- Rear half of the outer ring of a crossed roller bearing that carries a robot link. Datum: the housing's joint face, positive toward the output.
- Housing: spigot 69.99 js6, 3.7 high; sixteen M3 tapped holes on 79.
- Rollers: 38, 5 × 4.8 mm, crossed at 45°, on a 62 mm circle at 9.
- Front half: its face meets this ring at 7, with a 71 mm bore 2.5 deep for centring. A 72 × 1 O-ring seals the split.
- Sixteen M3 screws pass through both halves. Four M3 × 12 screws, each midway between two of these, join the halves first and reach 5 into this ring.
- The whole must pass an 86 mm bore.
- Load: 140 Nm tilting with 1,400 N side force.
- Steel hardened in this shop can only be ground.
- 3,000 a year, greased.

Rollers under 5.9 kN of equivalent load need a hard track, so the ring is 100Cr6, turned from tube, drilled and tapped soft, then hardened through to 60 HRC. Track, pilot, spigot seat and both faces are then ground true to each other.

The track's centre lies 2 mm beyond the split, so the rear flank of the 90° vee runs up inside the pilot. That pilot is 70.99 across and 2.2 high, and centres the front half within 0.01 mm of play, which screws in clearance holes can't do. The price is a lip that thins to about 0.5 mm at its end.

The outside is 85 mm, to pass the 86 bore. Sixteen 3.4 mm holes clear the through screws and four M3 threads take the joining screws. The O-ring's groove, 0.75 deep, lies between pilot and screws. With sharp inside corners at the pilot's foot and the groove's floor, the ring can crack in hardening, and no wheel grinds the foot sharp. So each has a 0.2 mm radius, turned soft. The front half's 0.3 chamfer clears the one at the foot, so the pilot's wheel stops above it and the face's wheel over the groove.

The part in FreeCAD (millimetres):

```python
"""Rear outer ring."""

import math
import FreeCAD as App
import Part
from FreeCAD import Vector

EDGE = 0.3  # broken edge
SINK = 0.3  # countersink of a hole's mouth
ROOT_R = 0.4  # radius at the foot of the housing's spigot; the seat's mouth is chamfered as much to clear it
QUENCH_R = 0.5  # in the corners of hardened seats
SPLIT_R = 0.2  # at the pilot's foot and the O-ring groove's floor, turned soft; the front half's 0.3 chamfer clears the foot
BARREL_D = 85
SPIGOT_D, SPIGOT_L = 70, 3.7  # centres the output bearing over a land of 3
HALF_T = 7  # each half of the outer ring
TRACK_STEP = 2  # the track lies so far ahead of the split, on the rear half's pilot
SPLIT_PILOT_D, SPLIT_PILOT_L, SPLIT_PLAY = 71, 2.2, 0.01  # centres the front half; both are ground with their tracks
TRACK_D = 62
ROLLER_D = 5
OUTER_APEX = TRACK_D / 2 + ROLLER_D / math.sqrt(2)  # of the 90 degree vee
OUTER_BORE = 63.4
SPIGOT_SEAT_L = SPIGOT_L + 0.2
JOINT_GROOVE_D = 71.4
GROOVE_W, GROOVE_L = 1.4, 0.75  # ISO 3601-2 face groove for a 1 mm cord
SCREW_CIRCLE, RING_SCREWS, JOIN_SCREWS, RING_THREAD = 79, 16, 4, 3
RING_ANGLE = 180 / RING_SCREWS  # each joining screw sits midway between two ring screws
RING_HOLE = 3.4


def half_section(corners):
    """The outline through corners (radius, z) in the XZ plane; a third number rounds that corner, which must be square."""
    points = [Vector(corner[0], 0, corner[1]) for corner in corners]
    path = []
    for i, corner in enumerate(corners):
        point = points[i]
        if len(corner) == 2:
            path.append([point])
            continue
        radius = corner[2]
        back = (points[i - 1] - point).normalize()
        ahead = (points[(i + 1) % len(points)] - point).normalize()
        middle = point + (back + ahead) * (radius * (1 - 1 / math.sqrt(2)))
        path.append([point + back * radius, middle, point + ahead * radius])
    edges = []
    for i, stop in enumerate(path):
        edges.append(Part.LineSegment(path[i - 1][-1], stop[0]).toShape())
        if len(stop) == 3:
            edges.append(Part.Arc(*stop).toShape())
    return Part.Face(Part.Wire(edges))


def hole(d, depth):
    return Part.makeCylinder(d / 2, depth, Vector(0, 0, -depth))


def sunk_hole(d, depth):
    return hole(d, depth).fuse(Part.makeCone(d / 2, d / 2 + SINK, SINK, Vector(0, 0, -SINK)))


def on_screw_circle(tool, count, start=0.0):
    """Copies of tool around the screw circle, with their mouths in the split face."""
    first = tool.translated(Vector(SCREW_CIRCLE / 2, 0, HALF_T))
    return [first.rotated(Vector(0, 0, 0), Vector(0, 0, 1), start + i * 360 / count) for i in range(count)]


def outer_flank(track, way, reach):
    """A flank of the outer vee, on side way (1 or -1) of the track at z = track: from the bore until it is reach from that plane."""
    return [(OUTER_BORE / 2, track + way * (OUTER_APEX - OUTER_BORE / 2)), (OUTER_APEX - reach, track + way * reach)]


barrel, bore, seat, pilot, top = BARREL_D / 2, OUTER_BORE / 2, SPIGOT_D / 2, (SPLIT_PILOT_D - SPLIT_PLAY) / 2, HALF_T + SPLIT_PILOT_L
groove, floor = JOINT_GROOVE_D / 2, HALF_T - GROOVE_L
ring = half_section([
    (seat + ROOT_R, 0), (barrel - EDGE, 0), (barrel, EDGE), (barrel, HALF_T - EDGE), (barrel - EDGE, HALF_T),
    (groove + GROOVE_W, HALF_T), (groove + GROOVE_W, floor, SPLIT_R), (groove, floor, SPLIT_R), (groove, HALF_T),
    (pilot, HALF_T, SPLIT_R), (pilot, top - EDGE), (pilot - EDGE, top), *reversed(outer_flank(HALF_T + TRACK_STEP, -1, TRACK_STEP - SPLIT_PILOT_L)),
    (bore, SPIGOT_SEAT_L + EDGE), (bore + EDGE, SPIGOT_SEAT_L), (seat, SPIGOT_SEAT_L, QUENCH_R), (seat, ROOT_R),
]).revolve(Vector(0, 0, 0), Vector(0, 0, 1), 360)
ring = ring.cut(
    on_screw_circle(hole(RING_HOLE, HALF_T), RING_SCREWS, RING_ANGLE)
    + on_screw_circle(sunk_hole(RING_THREAD, HALF_T), JOIN_SCREWS)
)

result = ring
Part.show(result)
```
